Needed: the piston for a 12 mm air cylinder, 10,000 a year. It takes the air's force both ways and steadies the rear end of the rod. Zero is its front face.

- Bore: 12 mm, hard-anodised aluminium, greased, up to 500 mm/s.
- In front, a flat ring, 6.25 mm across outside and 4.1 inside, presses on it with up to 170 N, at the proof pressure of 15 bar, and backs it against the punch's 1.3 kN when the rod's end is spread.
- Rod: a 3.97 mm stub enters from the front. Its hollow end is spread to 5 across at 45° by a punch with about 1.3 kN, and then pulls with up to 127 N. A sealant fills gaps of a few hundredths.
- The bore's floor is at 5 when the rod is in, and stops the piston. Nothing of the rod may touch it.
- A 0.8 mm air hole in the bore's wall, centred at 4.5, must stay open there.
- Seal: one two-way rubber ring, 12 x 8 x 1.5.

Aluminium on aluminium would gall, so the 6061-T6 piston is hard anodised to run on the bore's own hard coat, with grease. It's turned, with lands, seal groove and rod hole in one chucking so that they run true to each other.

Two lands of 11.88, 11.9 once coated, guide it on either side of the seal. The groove is 8 across and 1.85 wide, which gives the 1.5 mm seal some room. The rod's hole is turned to 4.02, as the coat narrows it to 4.0, which leaves the stub the 0.03 meant for the sealant. Turned to 4.0, it would end at 3.98 and leave the stub only 0.01, and ordinary tolerances can use that up.

A 90° countersink, 6 across and 1 deep, takes the rod's spread end and keeps it below the rear face. Punching loads the ring between 4 and 5 across, 7.1 mm², with 184 MPa, under the alloy's yield of some 275. The flat ring in front takes the same force between 4.6 and 6.25 across, 14.1 mm², at 92 MPa.

The last millimetre is a boss only 8 across. It lands on the floor, and leaves a ring of air in front of the air hole, so pressure can act at once.

The model, in OpenSCAD:

```openscad
// Piston. Two lands, the seal's gland, a stop boss and the countersink for the rod's flare. Origin: middle of the front face.

$fn = 96;

BORE = 12;
STROKE = 5;
LEAD_IN = 0.3;
EDGE_BREAK = 0.15;
LENGTH = 27;
REAR_WALL = 3;
BORE_DEPTH = LENGTH - REAR_WALL;
STUB_SIZE = 4;
COVER_END = 9; // from the cylinder's front face, not the piston's
BOSS_L = 1; // the stop boss leaves a ring of air open to the air hole
PISTON_BOSS_D = 8;
SUPPORT_AT = COVER_END + STROKE;
SUPPORT_L = 5;
PISTON_AT = SUPPORT_AT + SUPPORT_L;
PISTON_D = BORE - 0.12; // 11.9 once hard anodised; it runs greased on the bore's hard coat
PISTON_HOLE_D = STUB_SIZE + 0.02; // 4.0 once hard anodised, which leaves the 3.97 stub 0.03 for the sealant
PISTON_L = BORE_DEPTH - PISTON_AT;
PISTON_GLAND_AT = 1.1;
PISTON_GLAND_D = 8;
PISTON_GLAND_W = 1.85;
PISTON_SINK_D = 6;

module half() {
    land_l = PISTON_L - BOSS_L;
    difference() {
        polygon([
            [PISTON_HOLE_D / 2 + LEAD_IN, 0],
            [PISTON_D / 2 - LEAD_IN, 0],
            [PISTON_D / 2, -LEAD_IN],
            [PISTON_D / 2, -land_l + LEAD_IN],
            [PISTON_D / 2 - LEAD_IN, -land_l],
            [PISTON_BOSS_D / 2, -land_l],
            [PISTON_BOSS_D / 2, -PISTON_L + EDGE_BREAK],
            [PISTON_BOSS_D / 2 - EDGE_BREAK, -PISTON_L],
            [PISTON_SINK_D / 2, -PISTON_L],
            [PISTON_HOLE_D / 2, -PISTON_L + (PISTON_SINK_D - PISTON_HOLE_D) / 2],
            [PISTON_HOLE_D / 2, -LEAD_IN],
        ]);
        translate([PISTON_GLAND_D / 2, -PISTON_GLAND_AT - PISTON_GLAND_W])
            square([PISTON_D / 2, PISTON_GLAND_W]);
    }
}

module piston() {
    rotate_extrude() half();
}

piston();
```
